Inside a hollow carousel arm, a roller chain turns a corner of about 45° round a guide roller. This pin carries the roller and is shifted sideways to tension the chain.

Heights are from the inner face of the arm's bottom plate:
- The roller has a 12 mm bore and is 17.5 mm wide. It stands on a loose sleeve, 16 mm outside and 32.25 mm long.
- The top plate's outer face is at 72 mm. It has a round hole of 42 mm.
- The bottom plate has a slot for an M6 bolt, which runs through the pin and clamps it.
- The pin shifts 25 mm in all, 12.5 mm to each side of the hole's middle. The hole must stay covered against paint mist throughout.
- The chain pulls with up to 1.6 kN.

Ninety are needed a year.

A chain pulling 1.6 kN round 45° presses on the roller with 2 × 1.6 × sin 22.5° = 1.2 kN. With the pin held sideways at both plates, this makes about 21 Nm at the roller. A 12 mm journal with a 6.6 mm bolt hole then sees some 139 MPa, which C45 takes without hardening.

The bolt alone wouldn't hold the pin at the top: the shank stands free in the 42 mm hole, and the bolt presses the lower end onto the bottom plate, not the head onto the top one. The journal could then see up to 1.2 × 41 = 49 Nm and some 320 MPa, over the 305 MPa at which untreated C45 yields in a bar this thick. So two M5 × 10 button screws hold the head to the top plate. They pass through two milled slots, 5.5 mm wide and 30.5 mm long, which run along the travel 28 mm to either side of the axis and so never lie over the hole. Tightened to 4 kN each once the chain is tensioned, the screws grip with about 1.2 kN; the head's share of the load is 1.2 × 41 / 72 = 0.7 kN. The top plate's designer is asked for an M5 thread 28 mm to either side of the hole's middle, in line with the arm.

The whole pin is one turned piece, and only the head's two slots are milled. The journal is 11.96 mm, so the roller slides on. At 49.75 mm it steps up to 16 mm, and that shoulder holds the roller down on its sleeve. The lower end stands on the bottom plate, so the bolt doesn't squeeze the hollow arm flat.

The head is a disc 72 mm across and 6 mm thick. At either end of travel the hole's far edge lies 21 + 12.5 = 33.5 mm from the pin's axis, so the disc still overlaps it by 2.5 mm. The 16 mm shank needs 41 mm for its travel and passes the 42 mm hole.

CAD program (OpenSCAD, mm):

```openscad
// Large guide pin. z = 0 is the underside of the arm's 3 mm bottom plate, so heights here are 3 more than from its inner face.
// Two slots along the travel take the screws that hold its head to the arm's top plate.

$fn = 192;
eps = 0.01;

CLEAR_M5 = 5.5;  // ISO 273, medium
CLEAR_M6 = 6.6;
SLIP = 0.04;  // play of a shaft or spigot that slides into its bore
ARM_H = 75;
ARM_T = 3;
GUIDE_CAP = 72;
GUIDE_CAP_T = 6;
GUIDE_BORE = 12;
GUIDE_SHANK = 16;
GUIDE_ROLLER = [28, 36, 2];
TENSIONER_TRAVEL = 25;  // along y
HEAD_SCREW_X = 28;  // the M5 screws into the top plate stand so far to either side, clear of its 42 mm hole
CHAIN_MIDDLE = 44;
CHAIN_W = 13.5;  // ISO 606, 06B: width over the pins
CHAIN_Z = CHAIN_MIDDLE - CHAIN_W / 2;
LEAD_IN = 0.5;

// Half section (radius, z); square outside corners get their lead-in.
module guide_pin(cap) {
    bore = CLEAR_M6 / 2;
    spigot = (GUIDE_BORE - SLIP) / 2;
    shank = GUIDE_SHANK / 2;
    shoulder = CHAIN_Z + CHAIN_W + GUIDE_ROLLER[2];
    top = ARM_H + GUIDE_CAP_T;
    c = LEAD_IN;

    rotate_extrude()
        polygon([
            [bore + c, ARM_T], [spigot - c, ARM_T], [spigot, ARM_T + c],
            [spigot, shoulder],
            [shank - c, shoulder], [shank, shoulder + c],
            [shank, ARM_H],
            [cap / 2 - c, ARM_H], [cap / 2, ARM_H + c],
            [cap / 2, top - c], [cap / 2 - c, top],
            [bore + c, top], [bore, top - c],
            [bore, ARM_T + c]
        ]);
}

module slot(length, width, depth) {
    linear_extrude(depth)
        hull()
            for (side = [-1, 1])
                translate([0, side * (length - width) / 2])
                    circle(d = width);
}

module large_guide_pin() {
    difference() {
        guide_pin(GUIDE_CAP);
        for (x = [-HEAD_SCREW_X, HEAD_SCREW_X])
            translate([x, 0, ARM_H - eps])
                slot(TENSIONER_TRAVEL + CLEAR_M5, CLEAR_M5, GUIDE_CAP_T + 2 * eps);
    }
}

large_guide_pin();
```
